Three wire receptacles need a firm place behind the resolver of a servo motor, where a hand can push plugs into them. Loose leads, 2.1 and 2.4 mm thick, and a 1.6 mm bundle of four loose 0.8 mm wires must never reach the turning nut below. Heights are from the mounting bosses, in mm; x points to the outer connectors.

- Bosses: M3 at (0, ±34). Resolver clamps, 9 across, stand at (±15.5, ±26.8).
- Resolver: 52 diameter, up to 20.3. Nut and shaft: 22 diameter, turning, up to 32.8.
- Receptacles, width × length, all 6.4 high: 17.4 × 22 at y 0; 9.3 × 16 at y −17.4; 6.8 × 16 at y 17.8. They lie flat, mouths at x 3 facing +x, and must snap in.
- Room: radius 39 up to 10 high, radius 33 up to 37, radius 30 above.
- About 110 °C; flame-retardant.
- 10,000 a year.

The shape is a bridge: two legs, 16 mm wide at the top and wider at the foot, stand between the resolver clamps and carry a 42 × 48 mm plate over the nut. The plate's underside is at 34.3 mm, 1.5 mm above the shaft's end. From it hangs a round guard of 18 mm radius, 13.5 mm long, which stops 34.3 − 13.5 − 20.3 = 0.5 mm above the resolver. A single 0.8 mm wire that strays from the bundle sets this gap: 1 mm would hold back the leads and the whole bundle, but would be 0.2 mm too wide for that wire. At 0.5 mm the gap is 0.3 mm narrower than the wire, so no slack can slip under the guard to the nut, and the guard still stands clear of the resolver.

Injection moulding in PBT-GF30 V0 gives snaps, guard and feet in one piece. Walls are 1.6 mm, and the legs lean 3° so that the core draws.

Each receptacle rests on two ledges between end stops, which take the push of the plug. A hook on each side holds it down by 0.4 mm. In snapping, a hook 1 mm thick and 8.5 mm long strains by 1.5 × 1 × 0.4 / 8.5² = 0.8%, which glass-filled PBT bears for a few fittings. A window through the plate under each barb lets the core form it without slides.

The part in CadQuery (millimetres):

```python
"""Plug holder. Its feet stand on z = 0, and its z points to the rear."""

import math
import cadquery as cq

CLEARANCE = {3: 3.4, 4: 4.5, 5: 5.5}
SMALL_M = 3
CHEEK_DRAFT = 0.75
POWER_LINK, RESOLVER_LINK, SENSOR_LINK = (17.4, 22, 0), (9.3, 16, 17.4), (6.8, 16, -17.8)
LINKS = (POWER_LINK, RESOLVER_LINK, SENSOR_LINK)
LINK_H = 6.4
LINK_PLAY = 0.1
LINK_MOUTH_X = 3
HOLDER_T, HOLDER_H, HOLDER_PLATE = 1.6, 34.3, (42, 48, 8)  # wide, long, corner radius
LEG_Y, LEG_W, LEG_DRAFT = 27.4, 16, 3  # inside, at the plate
HOLDER_CORNER_R, HOLDER_ROOT_R = 0.8, 0.5  # between walls; at the feet, ledges and hooks
HOLDER_SCREW_Y = 34
HOLDER_FOOT_T = 2.5
HOLDER_FOOT_L = 4
GUARD_R, GUARD_L = 18, 13.5  # ends 0.5 above the resolver: not even a single wire of 0.8 slips under
LEDGE_H, LEDGE_T, STOP_H = 2, 1.2, 0.6  # under and at the ends of a receptacle
HOOK_T, HOOK_W, HOOK_BARB, HOOK_HEAD, HOOK_WINDOW = 1, 4, 0.4, 1.6, 1.1
WINDOW_DRAFT = 3  # of a hook's edges, and of the three open sides of the window under its barb
HOLDER_SCREWS = [(0, side * HOLDER_SCREW_Y) for side in (1, -1)]


def rise(length, angle):
    return length * math.tan(math.radians(angle))


def drafted_block(*sections):
    """Through rectangles centred on x, each as (z, width, low y, high y)."""
    wires = [
        cq.Wire.makePolygon(
            [cq.Vector(x, y, z) for x, y in ((-width / 2, low), (width / 2, low), (width / 2, high), (-width / 2, high))],
            close=True,
        )
        for z, width, low, high in sections
    ]
    return cq.Workplane(obj=cq.Solid.makeLoft(wires, True))


def under_bridge(length):
    """The room between the holder's legs."""
    foot = LEG_Y + rise(HOLDER_H, LEG_DRAFT)
    return (
        cq.Workplane("YZ")
        .polyline([(-foot, 0), (foot, 0), (LEG_Y, HOLDER_H), (-LEG_Y, HOLDER_H)])
        .close()
        .extrude(length / 2, both=True)
        .edges("|X and >Z")
        .fillet(HOLDER_CORNER_R)
    )


def hook_places():
    """On the plate's top, at both sides of each receptacle; +y points to the receptacle."""
    return [
        cq.Location(
            cq.Vector(LINK_MOUTH_X - length / 2, -y - side * (width / 2 + LINK_PLAY), HOLDER_H + HOLDER_T),
            cq.Vector(0, 0, 1),
            0 if side > 0 else 180,
        )
        for width, length, y in LINKS
        for side in (1, -1)
    ]


def hook_window():
    """From under the plate and the guard's root up to a hook's barb."""
    barb = LEDGE_H + LINK_H + LINK_PLAY
    sections = []
    for z in (-HOLDER_T - HOLDER_CORNER_R, barb):
        stem, spread = rise(barb - z, CHEEK_DRAFT), rise(barb - z, WINDOW_DRAFT)
        sections.append((z, HOOK_W + 2 * spread, -stem, HOOK_WINDOW + spread))
    return drafted_block(*sections)


def holder_feet():
    """Both feet in one, with a round root at the outside of each leg."""
    leg = LEG_Y + HOLDER_T + rise(HOLDER_H, LEG_DRAFT)
    root, neck = leg - rise(HOLDER_FOOT_T, LEG_DRAFT), leg - rise(2 * HOLDER_FOOT_T, LEG_DRAFT)
    end = 2 * HOLDER_SCREW_Y
    side = (
        cq.Workplane("YZ")
        .polyline([
            (-end, 0), (end, 0), (end, HOLDER_FOOT_T), (root, HOLDER_FOOT_T),
            (neck, 2 * HOLDER_FOOT_T), (-neck, 2 * HOLDER_FOOT_T),
            (-root, HOLDER_FOOT_T), (-end, HOLDER_FOOT_T),
        ])
        .close()
        .extrude(LEG_W, both=True)
        .edges("|X")
        .filter(lambda e: abs(e.Center().z - HOLDER_FOOT_T) < 0.01 and abs(e.Center().y) < HOLDER_SCREW_Y)
        .fillet(HOLDER_ROOT_R)
    )
    return (
        cq.Workplane("XY")
        .rect(LEG_W - 2, 2 * (HOLDER_SCREW_Y + HOLDER_FOOT_L))
        .extrude(2 * HOLDER_FOOT_T)
        .edges("|Z")
        .fillet(HOLDER_FOOT_L)
        .faces(">Z")
        .workplane(origin=(0, 0, 0))
        .pushPoints(HOLDER_SCREWS)
        .hole(CLEARANCE[SMALL_M])
        .intersect(side)
    )


top, barb = HOLDER_H + HOLDER_T, LEDGE_H + LINK_H + LINK_PLAY

sections = []
for z in (0, barb + HOOK_HEAD):
    stem = rise(barb - z, CHEEK_DRAFT)
    sections.append((z, HOOK_W + 2 * rise(barb - z, WINDOW_DRAFT), -HOOK_T - stem, LINK_PLAY + HOOK_BARB + stem))
hook = drafted_block(*sections).cut(
    cq.Workplane("YZ")
    .polyline([
        (LINK_PLAY + HOOK_BARB, barb),
        (HOOK_WINDOW, barb),
        (HOOK_WINDOW, barb + HOOK_HEAD),
        (-0.2, barb + HOOK_HEAD),
        (LINK_PLAY + HOOK_BARB, barb + 0.4),
    ])
    .close()
    .extrude(HOOK_W, both=True)
)

leg_foot = LEG_Y + HOLDER_T + rise(HOLDER_H, LEG_DRAFT)
leg_top = LEG_Y + HOLDER_T - rise(HOLDER_T, LEG_DRAFT)
plate = (
    cq.Workplane("XY", origin=(0, 0, HOLDER_H))
    .rect(*HOLDER_PLATE[:2])
    .extrude(HOLDER_T)
    .edges("|Z")
    .fillet(HOLDER_PLATE[2])
)
lean = rise(GUARD_L, CHEEK_DRAFT)
guard = (
    cq.Workplane("XZ")
    .polyline([
        (GUARD_R, HOLDER_H),
        (GUARD_R + lean, HOLDER_H - GUARD_L),
        (GUARD_R + HOLDER_T - lean, HOLDER_H - GUARD_L),
        (GUARD_R + HOLDER_T, HOLDER_H),
    ])
    .close()
    .revolve(360, (0, 0, 0), (0, 1, 0))
)
holder = (
    drafted_block(
        (0, LEG_W + 2 * rise(top, LEG_DRAFT), -leg_foot, leg_foot),
        (top, LEG_W, -leg_top, leg_top),
    )
    .edges(">Z")
    .edges("<Y or >Y")
    .fillet(HOLDER_CORNER_R + HOLDER_T)
    .union(holder_feet())
    .cut(under_bridge(2 * LEG_W))
    .union(plate)
    .union(guard)
    .edges("%CIRCLE")
    .filter(lambda e: abs(e.Center().z - HOLDER_H) < 0.01 and e.radius() > GUARD_R - 0.01)
    .fillet(HOLDER_CORNER_R)
)

# A ledge and a stop at each end of each receptacle
for width, length, y in LINKS:
    receptacle = cq.Workplane("XY", origin=(LINK_MOUTH_X - length / 2, -y, top))
    span = length + 2 * LINK_PLAY
    ledges = receptacle.rarray(span - LEDGE_T, 1, 2, 1).box(LEDGE_T, width - 2, LEDGE_H, centered=(True, True, False))
    stops = receptacle.rarray(span + LEDGE_T, 1, 2, 1).box(LEDGE_T, width - 2, LEDGE_H + STOP_H, centered=(True, True, False))
    holder = holder.union(ledges).union(stops)

for place in hook_places():
    holder = holder.union(cq.Workplane(obj=hook.val().moved(place)))

plate_top = holder.faces("|Z").filter(lambda f: abs(f.Center().z - top) < 0.01).val()
roots = [e for wire in plate_top.innerWires() for e in wire.Edges()]
holder = holder.newObject(roots).fillet(HOLDER_ROOT_R)

window = hook_window()
for place in hook_places():
    holder = holder.cut(cq.Workplane(obj=window.val().moved(place)))

result = holder
```
